The back of a benchtop vacuum drying oven's cabinet must close it, hold the outside connections and let heat from a relay and power supply out of the control bay, which fills the left 135 mm seen from the front. From the cabinet's lower left corner, seen from the front, it carries the pump port's 14.3 mm thread at (84.5, 37.5), an M16 cord gland at (45, 210), an M12 breaker at (45, 300) and an earth stud at (45, 370) mm. It fits inside a wrapper with 708.6 mm between its sides and its roof 509.8 mm up, and on a 1.2 mm base; 4.2 mm screws enter it 10 mm ahead of its outer face, through the sides at heights 30.5, 255.5 and 480.5 and through the base at x 55.5, 355.5 and 655.5, while pipes run as near as 5 mm inside that face; 1,000 a year.

Pipes pass 5 mm inside the outer face, so the panel must be flat and thin across its middle, with all its stiffness at the rim. I use 1.2 mm DC01 steel, cut by laser and folded to a pan of 707.6 × 507.6 mm. That leaves 4 mm to the pipes. The 16 mm flanges point forward and carry nine 3.2 mm pilots, into which the screws cut their own thread.

The room is 708.6 mm between the wrapper's sides and 508.6 mm between base and roof. A pan of just that size would be some 0.3 mm too big once the four meeting faces are painted, at about 0.07 mm each, before any error in folding. So the pan stops 0.5 mm short of the wrapper at each side and 1 mm short of the roof, which leaves about 0.7 mm each way for folding. It still stands on the base, and the side screws draw wrapper and flanges together.

Two banks of six slots lie behind the control bay, with their centres 320 mm apart in height. Warm air leaves through the upper bank and draws cool air in through the lower. Each slot is 80 × 4 mm, too narrow for a finger to reach the mains terminals.

The holes for port, gland and breaker are 14.7, 16.3 and 12.3 mm, 0.3 to 0.4 mm over their threads, so each fitting has little play until its own nut clamps it.

The model, in OpenSCAD:

```openscad
// Rear cover. The origin lies in its outer face, at the middle of the cabinet;
// x points to the cabinet's left, seen from the front, y up and z to the rear.

$fn = 96;
eps = 0.01;

WIDTH = 711;
HEIGHT = 511;
FOOT_H = 30;
T = 1.2;  // sheet
LAP = 16;  // flanges
PLAY = 1;  // for paint and folding: half at each side, all of it at the top
COLUMN_W = 137;
CZ = FOOT_H + HEIGHT / 2;
PILOT = 3.2;
KNOB_X = 84.5;
KNOB_Z = 132.5;
LARGE_BEND = 20;
LARGE_THREAD = 14.29;
LARGE_DEPTH = 10;
STRAIGHT = 25;
VALVE_END = 30;
PORT_Z = KNOB_Z - VALVE_END + LARGE_DEPTH - STRAIGHT - LARGE_BEND;

// x from the cabinet's left side, seen from the front, and height above the
// bench, which lies FOOT_H below the cabinet's lower corner
PORT_AT = [KNOB_X, PORT_Z];
GLAND_AT = [45, 240];
BREAKER_AT = [45, 330];

// A hole through the sheet, where a fastener passes.
module pierce(d) {
    cylinder(d = d, h = 24, center = true);
}

// A square bend of radius t and its flange: the outside corner lies along y,
// the sheet runs to -x, the flange to -z.
module flange(length, height, t = T) {
    rotate([90, 0, 0])
        linear_extrude(length, center = true) {
            translate([-2 * t, -2 * t])
                intersection() {
                    difference() {
                        circle(2 * t);
                        circle(t);
                    }
                    square(2 * t);
                }
            translate([-t, -height])
                square([t, height - 2 * t]);
            // lap into the sheet
            translate([-3 * t, -t])
                square([t, t]);
        }
}

// A panel with four flanges.
module pan(w, h, depth) {
    translate([-w / 2 + 2 * T, -h / 2 + 2 * T, -T])
        cube([w - 4 * T, h - 4 * T, T]);
    for (a = [90, 270])
        rotate([0, 0, a])
            translate([h / 2, 0, 0])
                flange(w - 4 * T, depth);
    for (a = [0, 180])
        rotate([0, 0, a])
            translate([w / 2, 0, 0])
                flange(h - 4 * T, depth);
}

module slot(length, width) {
    hull()
        for (side = [-1, 1])
            translate([side * (length - width) / 2, 0])
                circle(d = width);
}

difference() {
    // stands on the base, clear of the wrapper's sides and roof
    translate([0, -PLAY / 2, 0])
        pan(WIDTH - 2 * T - PLAY, HEIGHT - 2 * T - PLAY, LAP);

    // vents of the control bay
    translate([0, 0, -T - eps])
        linear_extrude(T + 2 * eps)
            for (y = [-140, 180], i = [0:5])
                translate([(WIDTH - COLUMN_W) / 2, y + (i - 2.5) * 12])
                    slot(80, 4);

    // cover screws, at the sides and the bottom
    for (x = [-WIDTH / 2, WIDTH / 2], y = [-225, 0, 225])
        translate([x, y, -10])
            rotate([0, 90, 0])
                pierce(PILOT);
    for (x = [-300, 0, 300])
        translate([x, -HEIGHT / 2, -10])
            rotate([90, 0, 0])
                pierce(PILOT);

    // port, gland and breaker
    for (hole = [[PORT_AT, LARGE_THREAD + 0.4], [GLAND_AT, 16.3], [BREAKER_AT, 12.3]])
        translate([WIDTH / 2 - hole[0][0], hole[0][1] - CZ, 0])
            pierce(hole[1]);
}
```
